People steady a field robot by a handhold that spans its front, and this is that handhold. It stands in two upright sockets 368 mm apart, with 14.2 mm bores 54 mm deep and a hole for an M6 screw in each floor; its top must line up with the side rails, 144 mm above those floors. A person may pull on it with 300 N in any direction, with wet or muddy hands, and it sees sun, rain and fertiliser; 50 are needed a year.

The sockets fix the diameter at 14 mm, so the wall is the choice. I take 2 mm stainless tube. A pull of 300 N forward or back near one corner puts nearly all of it on that leg, 83 mm above the socket's mouth. That is 25 Nm, or 125 MPa, against a yield of about 205 MPa.

It is one tube with two equal bends of 48 mm radius, so the bender needs a single tool and both ends are plain saw cuts. Each leg keeps 89 mm straight: 54 mm fills the socket, and 35 mm stays clear above it. The 10 mm bore at the ends has room for a threaded insert for the screw from below.

Stainless steel is polished and not painted, because hands and crates would soon wear paint off a handhold.

CAD program (build123d, mm):

```python
"""Hoop. z = 0 is the ground, 488 mm below the sockets' floors, and x = 0 is midway between the sockets."""

from build123d import *

ROW_Z = 492
RAIL_D, RAIL_WALL, RAIL_R, RAIL_Z = 14, 2, 48, 625
HOOP_X = 184
SOCKET_FLOOR = 6
POST = 20
WAIST_Z = ROW_Z - POST / 2
HOOP_FOOT = WAIST_Z + SOCKET_FLOOR
HOOP_PATH = [(HOOP_X, 0, HOOP_FOOT), (HOOP_X, 0, RAIL_Z), (-HOOP_X, 0, RAIL_Z), (-HOOP_X, 0, HOOP_FOOT)]
d = RAIL_D
wall = RAIL_WALL
radius = RAIL_R
corners = HOOP_PATH

with BuildPart() as tube:
    with BuildLine() as path:
        FilletPolyline(*corners, radius=radius)
    with BuildSketch(Plane(corners[0], z_dir=Vector(corners[1]) - Vector(corners[0]))):
        Circle(d / 2)
        Circle(d / 2 - wall, mode=Mode.SUBTRACT)
    sweep(path=path.wire())

result = tube.part
```
